The rear of a robot's cast base has an opening for cables, closed by a steel connector panel. This piece seals the joint.

Requirements, from the centre of the opening:
- Opening in the casting: 218 × 94 mm, corner radius 14 mm, in a milled face.
- Panel: 260 × 134 mm, corner radius 6 mm, 4 mm thick.
- Six M5 screws at (±120, ±57) and (0, ±57) mm. Each passes through a steel spacer 10 mm across, which holds the panel 2 mm off the casting.
- Dust and splashed water must stay out, to IP54.
- The panel is taken off for cable repairs and refitted.
- 300 a year.

The spacers fix the gap at 2 mm whatever the screws' torque, so the seal only has to fill it and keep pushing. Closed-cell foam does that with little force on the panel and doesn't soak up water. I take 3 mm sheet, squeezed by a third.

The outline follows the panel and the window follows the opening, which leaves a frame 20 to 21 mm wide. Six 10 mm holes fit round the spacers, with 5 mm of foam left between each middle hole and either edge, so the seal runs unbroken on both sides of the screws.

A laser cuts it from flat sheet. At 300 a year that saves a cutting die.

The model, in CadQuery:

```python
"""Panel gasket."""

import cadquery as cq


def corners(w, h):
    return [(i * w / 2, j * h / 2) for i, j in ((1, 1), (-1, 1), (-1, -1), (1, -1))]


def plate(w, h, r, thick):
    """A flat piece cut from sheet."""
    return cq.Workplane("XY").rect(w, h).extrude(thick).edges("|Z").fillet(r)


RELIEF = 8
REAR_BOX_W, REAR_BOX_TOP = 266, 144
BOX_FRAME = 21  # of casting above and below the opening; each side has 3 more
PANEL_SIZE = (REAR_BOX_W - 6, REAR_BOX_TOP - RELIEF - 2)
PANEL_OPENING = (REAR_BOX_W - 2 * BOX_FRAME - 6, REAR_BOX_TOP - RELIEF - 2 * BOX_FRAME, 14)
PANEL_THREADS = corners(240, 114) + [(0, 57), (0, -57)]
GASKET_T = 3
SPACER_D = 10

result = (
    plate(*PANEL_SIZE, 6, GASKET_T)
    .cut(plate(*PANEL_OPENING, GASKET_T))
    .faces(">Z")
    .workplane(origin=(0, 0, GASKET_T))
    .pushPoints(PANEL_THREADS)
    .hole(SPACER_D)
)
```
